Upper outer surface of the left wing. x runs forward from the main spar, y outward from the centreline.

The leading edge goes from x 166 at the root (y 167.5) to x 92 at y 1715, the trailing edge from x −335 to −265. The top rises about 9% of the chord above the chord plane, where this part meets the lower surface along both edges. Inside, foam webs run spanwise, 39 to 46 apart over most of the chord, and are glued to it. Beyond y 1205 one gap is 83, from x −100 to −183. Between x 65 and −205, foam strips 24 wide and 2 thick are glued under it midway between the webs, in three rows: y 208 to 458, 484 to 734 and 765 to 955.

An aileron takes the last 62 of the chord from y 802 outward. Bosses 11.6 across stand through the surface at y 182, x 80, −9 and −166. Bolts with 10 mm heads go down through it at y 753, x 37 and −194, to seats inside.

Air lifts it with up to 800 Pa. It sits in the sun at 50 °C and flies at −20. 60 a year.

The spar inside takes most of the bending, but this part is pressed along the span as the wing bends, and with the lower surface it carries the aileron's twist to the root. The webs and foam strips are there to keep so thin a sheet from buckling, and must not be left out. Besides that, this part needs shape, smoothness and little weight. I form 0.8 mm ABS over a tool, trim it on the router and paint it white against the sun.

Between webs 45 mm apart, 800 Pa bulges the sheet by only 0.0008 × 45⁴ / (384 × 107) = 0.08 mm, so the section stays true. In the 83 mm gap near the tip it can reach about 0.9 mm, which I accept there.

The surface is split from the lower one at the chord plane. It has no undercut there and lifts straight off the tool. Toward the trailing edge the section runs out in a flat flank, which gives the aileron a straight hinge line. The cut-out begins 1.5 mm inboard of the aileron.

All five holes are 13 mm. They clear the three bosses and let the bolt heads through to their seats, so the skin is never clamped.

The model, in build123d:

```python
"""Left upper wing skin."""

import math
from collections import namedtuple
from functools import cache
from build123d import *

SKIN = 0.8
RIM = 0.08  # half the glue line between two half shells
Panel = namedtuple("Panel", "root tip upper lower control")
EDGE = 0.55  # half the trailing edge


def flank(degrees, *places):
    return [(s, (1 - s) * math.tan(math.radians(degrees))) for s in places]


WING = Panel((167.5, 166, -335), (1715, 92, -265), [(0, 0), (0, 0.03), (0.06, 0.07), (0.22, 0.096), (0.45, 0.091), *flank(10, 0.61, 0.74)],
             [(0, 0), (0, 0.014), (0.03, 0.026), (0.1, 0.03), *flank(2, 0.2, 0.3)], 62)
AILERON_Y = (802, 1710)
LOCKS = [(80, 20), (-166, 10)]
LOCK_Y = 182
EYE_X = -9
RIB_Y = {"Inner rib": 465, "Aileron rib": 960, "Servo rib": 1185, "Outer rib": 1450}
WEB_ROOT = 202
WEB_TIP = 1703
INNER_END, OUTER_START = 744, 762  # 4 from the boom rib: the skins move 1.5 outward at 30 K warmer, and 2 inward at 40 K colder
WEBS = {"Nose web": (110, WEB_ROOT, 900), "Front web": (65, WEB_ROOT, WEB_TIP), "Trailing web": (-251, WEB_ROOT, 795),
        **{f"Inner web {mark}": (x, WEB_ROOT, INNER_END) for mark, x in zip("ABCDEF", (21, -21, -67, -113, -159, -205))},
        **{f"Outer web {mark}": (x, OUTER_START, 1205 if mark == "E" else WEB_TIP) for mark, x in zip("ABCDEF", (21, -21, -61, -100, -143, -183))}}
BOOM_PLUG_AT = (WEBS["Inner web D"][0], 670)
PLUG_BAY = (72, 82)
PLUG_BAY_Y = 32
FOOT = (18, 19, 12)  # the socket of an antenna or the pitot
PITOT_AT = (-80, RIB_Y["Aileron rib"] - FOOT[1] / 2)  # for total pressure only; the static ports are on the fuselage
SHROUD = -0.3
COVER = (60, 71)
COVER_AT = (84, -20.5)
BOOM_Y = 753
BOOM_BOLTS = [(37, 45), (-194, 25)]
SADDLE_T = 13
LUG = 16


def grid(dx, dy):
    return [(i * dx / 2, j * dy / 2) for i in (-1, 1) for j in (-1, 1)]


def knots(count):
    return [0] * 3 + [k / (count - 3) for k in range(count - 2)] + [1] * 3


def curve(poles):
    return Edge.make_bspline(poles, knots(len(poles)), 3)


def lines(*points):
    return [Edge.make_line(a, b) for a, b in zip(points, points[1:])]


def ruled(root, tip):
    """A solid between two rows of edges; straight edges, which are parallel, give flat faces."""
    sides = [Face(Wire.make_polygon([a @ 0, a @ 1, b @ 1, b @ 0])) if a.geom_type == GeomType.LINE else Face.make_surface_from_curves(a, b) for a, b in zip(root, tip)]
    return Solid(Shell(sides + [Face(Wire(root)), Face(Wire(tip))])).fix()


def normals(poles):
    """To the left of a polygon's way."""
    ways = [(b[0] - a[0], b[1] - a[1]) for a, b in zip(poles[:1] + poles, poles[1:] + poles[-1:])]
    return [(-v / math.hypot(u, v), u / math.hypot(u, v)) for u, v in ways]


def edges_at(panel, y):
    share = (y - panel.root[0]) / (panel.tip[0] - panel.root[0])
    return [a + (b - a) * share for a, b in zip(panel.root[1:], panel.tip[1:])]


def aerofoil(panel, y, side, wall=0.0, edges=None, scale=1.0):
    """x and height of one side's nose polygon, and last of its trailing edge."""
    lead, trail = edges or edges_at(panel, y)
    shape = (panel.upper if side > 0 else panel.lower) + [(1, 0)]
    poles = [(lead - s * (lead - trail), h * scale * (lead - trail) + EDGE * (k > 0)) for k, (s, h) in enumerate(shape)]
    moved = [(x + wall * u, h + wall * v) for (x, h), (u, v) in zip(poles, normals(poles))]
    moved[1] = (moved[0][0], moved[1][1])
    return moved


def on_flank(poles, x=None, h=None):
    (x0, h0), (x1, h1) = poles[-2:]
    return (x, h0 + (h1 - h0) * (x - x0) / (x1 - x0)) if h is None else (x0 + (x1 - x0) * (h - h0) / (h1 - h0), h)


def panel_skin(panel, side):
    """One skin of a wing or tailplane, from root to tip."""
    def section(y):
        outer, inner = aerofoil(panel, y, side), aerofoil(panel, y, side, SKIN)
        outer[0], inner[0], inner[-1] = (outer[0][0], RIM), (inner[0][0], RIM), on_flank(inner, h=RIM)
        outer, inner = ([(x, y, side * h) for x, h in poles] for poles in (outer, inner))
        return [curve(outer[:-1]), *lines(outer[-2], outer[-1], (outer[-1][0], y, side * RIM), inner[-1], inner[-2]), curve(inner[-2::-1]), *lines(inner[0], outer[0])]
    return ruled(section(panel.root[0]), section(panel.tip[0]))


def hinge_plane(panel, y):
    """On the hinge line at this span: x forward, y along it, z midway between the flanks. Also the half angle between them."""
    trail = lambda v: Vector(edges_at(panel, v)[1], v, 0)
    way = (trail(y + 1) - trail(y)).normalized()
    up, down = (Vector(1, 0, side * shape[-1][1] / (1 - shape[-1][0])).cross(way).normalized() for side, shape in ((1, panel.upper), (-1, panel.lower)))
    normal = (up + down).normalized()
    forward = way.cross(normal)
    origin = trail(y) + forward * panel.control
    return Plane(origin + way * ((y - origin.Y) / way.Y), x_dir=forward, z_dir=normal), up.get_angle(down) / 2


Surface = namedtuple("Surface", "plane length chord angle hinges servo skew")


def surface(panel, span, hinges, servo, skew=0):
    plane, angle = hinge_plane(panel, sum(span) / 2)
    return Surface(plane, round((span[1] - span[0]) / plane.y_dir.Y), panel.control, angle, hinges, servo, skew)


AILERON = surface(WING, AILERON_Y, (-400, -135, 135, 400), 0)


def half_thick(s, x):
    return EDGE + (s.chord + x) * math.tan(math.radians(s.angle))


def linkage(s):
    """On the outer face of the servo's flank, over the hinge line and in line with the pushrod: x forward, z outward."""
    return s.plane.location * Pos(0, s.servo + COVER_AT[1], -half_thick(s, 0)) * Rot(0, s.angle, 0) * Rot(180, 0, 0)


def servo_window(s):
    """The opening for the servo's cover, seen square to the chord."""
    corners = [(linkage(s) * Pos(COVER_AT[0] + x, COVER_AT[1] + y)).position for x, y in grid(COVER[0] + 1.2, COVER[1] + 1.2)]
    return [(corners[k].X, corners[k].Y) for k in (0, 2, 3, 1)]


def hinge_cut(s, side, start):
    """What a skin loses to its control surface, from start outward."""
    corners = [s.plane.from_local_coords((x, y, side * half_thick(s, 0))) for x, y in ((SHROUD, start), (SHROUD, 600), (-150, 600), (-150, start))]
    return [(p.X, p.Y) for p in corners]


def outline(points, radius=0):
    face = Face(Wire.make_polygon(points))
    face = face if face.normal_at().Z > 0 else -face
    return face.fillet_2d(radius, face.vertices()) if radius else face


def window(x, y, width, high, radius=0):
    corners = grid(width, high)
    return outline([(x + corners[k][0], y + corners[k][1]) for k in (0, 2, 3, 1)], radius)


def prism(face, z0, z1):
    return Solid.extrude(Pos(0, 0, z0) * face, (0, 0, z1 - z0))


def wing_cuts(side):
    """The aileron's cut-out, and in the lower skin the windows for servo, saddles and boom plug."""
    faces = [outline(hinge_cut(AILERON, side, -AILERON.length / 2 - 1.5), 2)]
    if side < 0:
        faces += [outline(servo_window(AILERON), 4)]
        faces += [window(x, BOOM_Y, SADDLE_T + 4, LUG + 6, 2) for x, _ in BOOM_BOLTS]
        faces += [window(BOOM_PLUG_AT[0], BOOM_PLUG_AT[1] + PLUG_BAY_Y, *PLUG_BAY, 3)]
    return faces


def wing_holes(side, hand):
    """x, y and diameter."""
    if side < 0:
        return [(*PITOT_AT, 9)] * (hand > 0)
    return [(x, hand * LOCK_Y, 13) for x in (LOCKS[0][0], LOCKS[1][0], EYE_X)] + [(x, hand * BOOM_Y, 13) for x, _ in BOOM_BOLTS]


@cache
def make_wing_skin(side, hand):
    with BuildPart() as skin:
        add(panel_skin(WING, side))
        add([prism(face, -60, 60) for face in wing_cuts(side)], mode=Mode.SUBTRACT)
        if hand < 0:
            mirror(about=Plane.XZ, mode=Mode.REPLACE)
        for x, y, d in wing_holes(side, hand):
            with Locations((x, y)):
                Cylinder(d / 2, 120, mode=Mode.SUBTRACT)
    return skin.part


result = make_wing_skin(1, 1)
```
